- Carries a 200 mm wafer (53 g, 0.725 mm thick) on top of a turning hub in a vacuum chamber.
- Datum: the hub's flat shoulder, 36 mm across. From it rises a pilot 12.68 mm in diameter and 6.8 mm high.
- The hub has three No. 8-32 threads, 8.5 mm deep, on a 26 mm circle, 120° apart. Their vented cap screws are 7.9 mm long, with heads 6.7 mm across and 4.2 mm high.
- The wafer rests only on three silicone O-rings, 3 mm bore by 2 mm cord, which must stay put when it lifts and be renewable. Its back lies 7.35 mm above the datum; no metal may come within 0.25 mm of it.
- The wafer's outer 20 mm stays free all round.
- Starts and stops at 20 rad/s².
- Mass: 120 g at most.
- 1e-7 mbar, 15 to 80 °C, dry nitrogen when vented.
- 200 a year.

A 150 mm disc leaves 25 mm of wafer free. I mill it from 6061-T6 plate and leave it bare, since anodising holds water. Six 39 mm windows take off 62 g and bring it to about 96 g.

The pads sit far out, on a 137.5 mm circle, for grip and a steady wafer. Each 7 mm ring snaps under a 6.4 mm throat into a dovetail 1.65 mm deep, so it stands 0.35 mm proud and stays put when the wafer lifts. A 3 mm hole below vents the space inside the ring and lets a thin pin, held at a slant, push it out.

The plate is 3.2 mm thick, too thin to sink the screw heads, so a 36 mm boss makes the middle 7 mm. Counterbores 4.5 mm deep put the heads 0.3 mm below the face and leave 5.4 mm of screw in the hub.

The underside is milled first, leaving the blank's corners as feet. After a rest, face, windows and seats are cut in one holding, which keeps the three seats in one plane. The rim comes last.

The model, in CadQuery:

```python
"""Disc. Its upper face is at z = 0; the hub's shoulder, the datum, is at z = -7."""

from math import radians, tan
import cadquery as cq

EDGE = 0.3  # usual edge break
FINE_EDGE = 0.2
DISC_D, DISC_T = 150, 3.2  # smaller than the wafer, whose edge stays free for the notch sensor and the lift
BOSS_D, BOSS_T = 36, 7  # thick middle under the counterbores
WINDOWS, WINDOW_D, WINDOW_CIRCLE = 6, 39, 90.6
SPOKES, SPOKE_START = 3, 30  # pads and screws lie on three lines between the windows
SCREW_CIRCLE, SCREW_HOLE = 26, 4.5
COUNTERBORE_D, COUNTERBORE_DEPTH = 8, 4.5
PAD_CIRCLE = 137.5
SEAT_MOUTH, SEAT_VENT = 6.6, 3
SEAT_D, SEAT_DEPTH, SEAT_FLANK = 8.2, 1.65, 60  # dovetail: the pad springs out under a throat of 6.4 and is drawn to the floor
PILOT_D = 12.7

seat_floor = cq.Vector(0, 0, -SEAT_DEPTH)
seat = cq.Workplane(
    obj=cq.Solid.makeCone(SEAT_D / 2, SEAT_D / 2 - SEAT_DEPTH / tan(radians(SEAT_FLANK)), SEAT_DEPTH, seat_floor)
).union(
    cq.Workplane(obj=cq.Solid.makeCone(SEAT_MOUTH / 2 - SEAT_DEPTH, SEAT_MOUTH / 2, SEAT_DEPTH, seat_floor))
)

disc = (
    cq.Workplane("XY")
    .circle(DISC_D / 2)
    .polarArray(WINDOW_CIRCLE / 2, 0, 360, WINDOWS)
    .circle(WINDOW_D / 2)
    .extrude(-DISC_T)
    .edges("%CIRCLE")
    .chamfer(FINE_EDGE)
)
disc = (
    disc.union(cq.Workplane("XY").circle(BOSS_D / 2).extrude(-BOSS_T))
    .pushPoints([(0, 0)])
    .hole(PILOT_D)
)
disc = disc.faces(">Z").edges(cq.selectors.RadiusNthSelector(0)).chamfer(FINE_EDGE)
disc = disc.faces("<Z").edges().chamfer(FINE_EDGE)
disc = disc.polarArray(SCREW_CIRCLE / 2, SPOKE_START, 360, SPOKES).cboreHole(
    SCREW_HOLE, COUNTERBORE_D, COUNTERBORE_DEPTH
)
disc = disc.faces(">Z").edges(cq.selectors.RadiusNthSelector(0)).chamfer(EDGE)
disc = (
    disc.polarArray(PAD_CIRCLE / 2, SPOKE_START, 360, SPOKES)
    .eachpoint(lambda loc: seat.val().moved(loc), combine="cut")
    .polarArray(PAD_CIRCLE / 2, SPOKE_START, 360, SPOKES)
    .hole(SEAT_VENT)
)

result = disc
```
